Four of these hold an Uno-type controller board above a 3.175 mm plate in a robot car kit. Each stands in a plate slot 7.64 x 3.3 mm under one of the board's 3.2 mm mounting holes; the slot's long axis lies 0.15 mm to one side of the hole's centre. Measured from the plate's top, the board's underside is at 5 mm; the nearest board edge is 2.54 mm from the hole's centre, and the board is 1.6 mm thick, give or take 0.16 mm. The clip must locate the board by its hole and hold it down without tools or screws. Plugging in another board above can press one clip with 20 N, and pulling that off lifts each with about 8 N. We use 2,000 a year.

The clip swings onto the board: a hook goes over the edge and a peg enters the hole. It is laser-cut from 3.175 mm acetal, with snap prongs below for the plate's slot.

The hook leaves 1.8 mm, enough for the thickest board at 1.76 mm, and reaches 1.7 mm over the edge. Its post is 2.3 mm wide; 8 N at about 3 mm gives 8 x 3/(3.175 x 2.3²/6) = 9 MPa. A 0.6 mm relief beside the peg lets the board's edge dip while the clip swings.

The peg is 1 mm wide and 0.7 mm high. At full sheet thickness its diagonal would be 3.33 mm, too big for the 3.2 mm hole. Engraving 0.3 mm off one face brings it to 3.04 mm, and the slot's 0.15 mm offset centres the thinned peg in the hole.

The 20 N press lands on about 12 mm² of seat, or 1.7 MPa.

The model, in CadQuery:

```python
"""Board clip, drawn flat: y = 0 is the plate's top, and +y points up to the board. Stands in the controller plate. It is swung onto the board: the hook goes over the edge at +x, and the peg into the mounting hole."""

import math
import cadquery as cq

T = 3.175  # every plate, beam and clip
PRONG_W, PRONG_L = 7.63, 5.25
PRONG_ROOT_R = 1.98
ROOT_SHALLOW = 1.5
BARB, LEAD_ANGLE = 0.22, 17.5  # the barb's height and its lead-in
TAKE_UP, CATCH = 0.1, 0.4  # its return ramp starts inside the plate and ends past it, so that it grips thin and thick sheet
BARB_AT = T + CATCH
PRONG_TAPER = (PRONG_L - BARB_AT) * math.tan(math.radians(LEAD_ANGLE))
SLIP = 0.1  # play at each side of a part that slides in
H_W = 11
UNO_HOLE_EDGE = 2.54
SEAT_H, POST_W, POST_H, POST_HOOK, POST_LEAD = 5, 2.3, 11.5, 1.7, 0.6
HOOK_GAP = 1.8  # takes a board of 1.6 +/-0.16
PEG_W, PEG_TIP, PEG_H, PEG_RELIEF = 1, 0.4, 0.7, 0.6
PEG_THINNED = 0.3  # engraved off one face, so that the peg's corners clear the round hole
SHEET = cq.Plane(origin=(0, 0, -T / 2))  # underside of a flat piece


def mirrored(half):
    """A closed outline from its right half."""
    return [*half, *[(-x, y) for x, y in reversed(half) if x]]


def plate(points):
    return cq.Workplane(SHEET).polyline(points).close().extrude(T)


def add_prongs(body, root):
    """A barbed prong pair on the shoulder at y = 0, pointing along -y. Its return ramps draw the shoulder onto the plate, and a firm pull frees it."""
    edge = PRONG_W / 2
    prongs = plate(mirrored([(edge, 0), (edge, -(T - TAKE_UP)), (edge + BARB, -BARB_AT), (edge + BARB - PRONG_TAPER, -PRONG_L)]))
    slot = cq.Workplane(SHEET).center(0, root - PRONG_L).slot2D(2 * PRONG_L, 2 * PRONG_ROOT_R, 90).extrude(T)
    return body.union(prongs).cut(slot)


edge, lip, hook = UNO_HOLE_EDGE + SLIP, SEAT_H + HOOK_GAP, UNO_HOLE_EDGE - POST_HOOK
seat = cq.Workplane(SHEET).center(0, SEAT_H / 2).rect(H_W, SEAT_H).extrude(T).edges("|Z").fillet(0.5)
post = plate([(edge, SEAT_H), (edge + POST_W, SEAT_H), (edge + POST_W, POST_H), (edge + 0.4, POST_H), (hook, lip + 1.4), (hook, lip + POST_LEAD), (hook + POST_LEAD, lip), (edge, lip)])
peg = plate(mirrored([(PEG_W / 2, SEAT_H), (PEG_TIP / 2, SEAT_H + PEG_H)]))
relief = plate([(PEG_W / 2, SEAT_H - PEG_RELIEF), (edge, SEAT_H - PEG_RELIEF), (edge, SEAT_H), (PEG_W / 2, SEAT_H)])  # the board's edge dips in here
clip = add_prongs(seat.union(post).union(peg).cut(relief), root=ROOT_SHALLOW)

thinning = (
    cq.Workplane("XY", origin=(0, SEAT_H + PEG_H / 2, T / 2))
    .rect(PEG_W, PEG_H)
    .extrude(-PEG_THINNED)
)

result = clip.cut(thinning)
```
